In a gripper this part carries a magnet pack down to two pole shoes and back, 10 mm each way. Datum: middle of the end that lands, with the pack at its upper position, z up; mm.
- Pack: a magnet block 15 x 5 x 4 between two steel plates, each 15 x 4 x 5.2 with 1.6 outer corners. Together they measure 15 x 12 in plan. The plates' lower faces must stay 0.1 behind the landing face. Each plate has a 1.5 pin hole along y, 2.7 above its own lower face.
- The chamber is 18 x 16 with 3.2 corner radii and must keep the pack from turning. A fixed guide closes it at z 7.8.
- That guide has a bush of 8.01 bore and an O-ring for the stem.
- The piston's socket, 8 in diameter, runs from z 28.3 to its floor at z 33.8. A second O-ring, in the socket's wall at z 30.5, seals on the stem. An M3 screw comes from above.
- It lands on metal with up to 320 N, and may not short-circuit the magnet.

The material has to be non-magnetic, hard enough to land on and smooth under a seal. Stainless 303 meets all three and machines well. Cup and stem are one piece: turned from bar, then held by the stem while the flats and the nest are milled.

The cup starts as a 20 diameter. Flats at 17.6 x 15.6 leave 0.2 of play at each chamber wall and stop it turning, and the round corners that remain clear the chamber's radii. It is 6.8 high, 1 short of the guide.

The nest is 15.24 x 12.24 and 5.3 deep, with 0.12 round the pack for epoxy. Its depth sets the plates 0.1 back, so the rim takes the blow. Cross holes of 1.5 at z 2.8 let pins back up the bond.

The stem is 7.97, for 0.04 of play in the bush, and ends at z 33.8 on the socket's floor. Its end face keeps about 32 mm² round the screw hole, so 320 N give 10 MPa there. A slim chamfer leads it through both seals.

CAD program (build123d, mm):

```python
"""Magnet carrier. Non-magnetic cup for the pack, in one piece with the stem. Origin in the middle of the cup's rim."""

import math
from build123d import *

M3 = (3, 0.5, 2.5)
POINT = 118  # angle of a drill's point
MOUTH = 0.2  # chamfer at a hole's mouth
HOUSING_H = 15.4
NOSE_H = 6.5
SHOE_PROUD = 0.3
NUB_H = 0.2
Z_NOSE = NUB_H + SHOE_PROUD
Z_SHOULDER = Z_NOSE + NOSE_H
Z_BARREL = Z_SHOULDER + HOUSING_H
STROKE = 10
BORE_LEAD = (0.35, 0.6)  # 30 degree lead-in for the seals: across, along
EDGE = 0.3  # chamfer on edges that are handled or led in
CHAMBER = (18, 16)  # pocket in which the carrier slides
SHOE_H = 3.8
SHOE_SEAT = SHOE_H - SHOE_PROUD  # depth of its blind pocket
WEB = 0.6  # shuts the chamber over the shoes, and is their seat
CHAMBER_FLOOR = SHOE_SEAT + WEB  # the ON stop: the carrier's rim lands on it
PIN_D = 1.5
MAGNET_L = 15
MAGNET_T = 4
PLATE_T, PLATE_H, PLATE_R = 4, 5.2, 1.6
PLATE_PIN_Z = 2.7  # above the plate's working face
PLATE_SUNK = 0.1  # behind the carrier's rim; with the web it makes the gap to the shoes, 0.7 at any air pressure
NEST_DEPTH = PLATE_H + PLATE_SUNK
CARRIER_D, CARRIER_H = 20, 6.8  # at OFF it stays 1 under the stem guide
CARRIER_PLAY = 0.2  # at each flat
CARRIER_FLATS = tuple(size - 2 * CARRIER_PLAY for size in CHAMBER)
NEST_PLAY = 0.12  # on each side of the pack, filled with epoxy
NEST = (MAGNET_L + 2 * NEST_PLAY, MAGNET_T + 2 * PLATE_T + 2 * NEST_PLAY)
STEM_D = 8
STEM_PLAY = 0.03
STEM_ROOT = 0.5
STEM_THREAD, STEM_DRILLED = 6.2, 7.5
GUIDE_H = 10
GUIDE_CLEAR = 0.5
SOCKET_DEPTH = 5.5  # the stem's end stops on its floor
Z_PISTON = Z_BARREL + GUIDE_H + GUIDE_CLEAR + STROKE
Z_CARRIER = Z_NOSE + CHAMBER_FLOOR + STROKE
CARRIER_L = Z_PISTON + SOCKET_DEPTH - Z_CARRIER
FOOT = (Align.CENTER, Align.CENTER, Align.MIN)


def point_of(diameter):
    """Length of a drill's point."""
    return diameter / 2 / math.tan(math.radians(POINT / 2))


def hole(*steps, mouth=MOUTH, flat=False):
    """A hole down from z = 0, in steps of (diameter, depth), with a chamfered mouth and a drill's point."""
    first, last = steps[0][0] / 2, steps[-1]
    outline, top = [(0, 0)] + [(first + mouth, 0)] * bool(mouth), mouth
    for diameter, depth in steps:
        outline += [(diameter / 2, -top), (diameter / 2, -depth)]
        top = depth
    with BuildPart() as room:
        with BuildSketch(Plane.XZ):
            Polygon(*(outline + [(0, -last[1] - (0 if flat else point_of(last[0])))])[::-1], align=None)
        revolve(axis=Axis.Z)
    return room.part


def tapped(thread, depth, drilled, flat=False):
    return hole((thread[0], depth), (thread[2], drilled), flat=flat)


def rim(part, diameter, z):
    """The round edges of that diameter at that height."""
    return part.edges().filter_by(GeomType.CIRCLE).filter_by(lambda e: abs(e.radius - diameter / 2) < 1e-3 and abs(e.arc_center.Z - z) < 1e-3)


stem = STEM_D - STEM_PLAY
with BuildPart() as carrier:
    Cylinder(CARRIER_D / 2, CARRIER_H, align=FOOT)
    Box(*CARRIER_FLATS, CARRIER_H, align=FOOT, mode=Mode.INTERSECT)
    Cylinder(stem / 2, CARRIER_L, align=FOOT)
    fillet(rim(carrier, stem, CARRIER_H), STEM_ROOT)
    chamfer(rim(carrier, stem, CARRIER_L), *BORE_LEAD, reference=carrier.faces().sort_by(Axis.Z)[-1])
    with BuildSketch():
        RectangleRounded(*NEST, PLATE_R)
    extrude(amount=NEST_DEPTH, mode=Mode.SUBTRACT)
    chamfer(carrier.faces().sort_by(Axis.Z)[0].inner_wires()[0].edges(), EDGE)
    with Locations((0, 0, PLATE_SUNK + PLATE_PIN_Z)):
        Cylinder(PIN_D / 2, CARRIER_D, rotation=(90, 0, 0), mode=Mode.SUBTRACT)
    with Locations((0, 0, CARRIER_L)):
        add(tapped(M3, STEM_THREAD, STEM_DRILLED), mode=Mode.SUBTRACT)

result = carrier.part
```
